Inside a robot's wrist, a hollow shaft takes the tool drive from a belt to a bevel gear, while another shaft runs through it. Distances are along its axis from the gear's apex.
- Bevel gear: bore 25 mm, seated from 33 to 56, then a 1 mm shim.
- Two ball bearings, 25 × 47 × 12, at 57 to 69 and 114 to 126. The second must be held on its outer side.
- Lip seal running on 25 mm, at 70 to 77.
- Belt pulley: bore 30 mm, at 132 to 156. The next pulley starts at 158.
- Both hubs get their keyways cut to order. An M5 set screw in each holds it along the shaft.
- The inner shaft is 15 mm and turns at its own speed. A needle bearing, 21 mm outside and 16 long, supports it at the pulley end.
- Peak torque 17 N m, or 24 N m when the motor's brake stops it; up to 2,550 rpm.
- 400 a year.

Everything here is a fit on a thin tube, so it is 42CrMo4, turned from tube and ground outside and in the needle bearing's seat.

The lip seal asks for more. At 2,550 rpm it runs at 3.3 m/s, and its track needs 45 HRC or more, where quenched and tempered 42CrMo4 has only about 30. So before grinding, the outside is induction-hardened to 50 HRC or more from 69 to 78, about 1 mm deep. That leaves 3 mm of tough wall under the track, and ends 14.5 mm short of the gear's key seat.

It runs from 33 to 156. The outside is 25 mm up to 126, 0.011 over size for the bearings, then steps to 30. That shoulder holds the second bearing. The 17 mm bore clears the inner shaft by 1 mm all round. At the pulley end it opens to 20.98 mm for 16 mm, a press fit for the needle bearing.

The keys decide the wall. A normal seat for 25 mm is 4 mm deep and would reach the bore exactly. Low 6 × 4 keys need only 2.2 mm and leave 1.8 mm of wall, or 2.3 over the needle bearing. With 17 N m at 12.5 mm radius, the 20 mm key presses on its seat with 44 MPa, and at a brake stop's 24 N m with 62 MPa.

The part in FreeCAD (millimetres):

```python
"""A6 sleeve."""

import FreeCAD as App
import Part
from FreeCAD import Vector

SNUG = 0.011
GRIP = 0.02
NEEDLE_D, NEEDLE_LONG = 21, 16  # HK 1516
BELT_FLOOR = 120
TRUNNION_FLANGE, TRUNNION_NOSE = 6, 57
SHIM = 1
HOLLOW_BORE = 17
HOLLOW_SEAT = 33
HOLLOW_BACK = TRUNNION_NOSE - SHIM
PULLEY_WIDE = 24
WRIST_PULLEYS = {"A6": 144}  # middle planes
KEY_LONG, HOLLOW_KEY = 20, (HOLLOW_SEAT + HOLLOW_BACK) / 2
SLEEVE_END = WRIST_PULLEYS["A6"] + PULLEY_WIDE / 2


def key_size(d):
    """Width, height and depth of the seat: DIN 6885-1 on 15 mm shafts; the larger ones share one low size of DIN 6885-3, for the tubes' sake, and their hubs are ordered to suit."""
    return (5, 5, 3) if d < 20 else (6, 4, 2.2)


def keyseat(d, z):
    wide, _, deep = key_size(d)
    x, r = d / 2 - deep, wide / 2
    z0, z1 = z - KEY_LONG / 2 + r, z + KEY_LONG / 2 - r
    edges = [
        Part.LineSegment(Vector(x, -r, z0), Vector(x, -r, z1)).toShape(),
        Part.Arc(Vector(x, -r, z1), Vector(x, 0, z1 + r), Vector(x, r, z1)).toShape(),
        Part.LineSegment(Vector(x, r, z1), Vector(x, r, z0)).toShape(),
        Part.Arc(Vector(x, r, z0), Vector(x, 0, z0 - r), Vector(x, -r, z0)).toShape(),
    ]
    return Part.Face(Part.Wire(edges)).extrude(Vector(d - x, 0, 0))


def shaft_section():
    """Half section of a shaft, without its grooves; ends and steps have a lead-in."""
    seat, outside = (25 + SNUG) / 2, 30 / 2
    shoulder = BELT_FLOOR + TRUNNION_FLANGE
    bore, recess = HOLLOW_BORE / 2, (NEEDLE_D - GRIP) / 2
    return [
        (bore, HOLLOW_SEAT),
        (seat - 0.3, HOLLOW_SEAT),
        (seat, HOLLOW_SEAT + 0.3),
        (seat, shoulder),
        (outside - 0.3, shoulder),
        (outside, shoulder + 0.3),
        (outside, SLEEVE_END - 0.3),
        (outside - 0.3, SLEEVE_END),
        (recess + 0.5, SLEEVE_END),
        (recess, SLEEVE_END - 0.5),
        (recess, SLEEVE_END - NEEDLE_LONG),
        (bore, SLEEVE_END - NEEDLE_LONG),
    ]


# induction-hardened outside from z = 69 to 78, where the lip seal runs, then ground
points = [Vector(r, 0, z) for r, z in shaft_section()]
section = Part.Face(Part.makePolygon(points + points[:1]))
bar = section.revolve(Vector(0, 0, 0), Vector(0, 0, 1), 360)
for d, z in ((25, HOLLOW_KEY), (30, WRIST_PULLEYS["A6"])):
    bar = bar.cut(keyseat(d, z))

result = bar
Part.show(result)
```
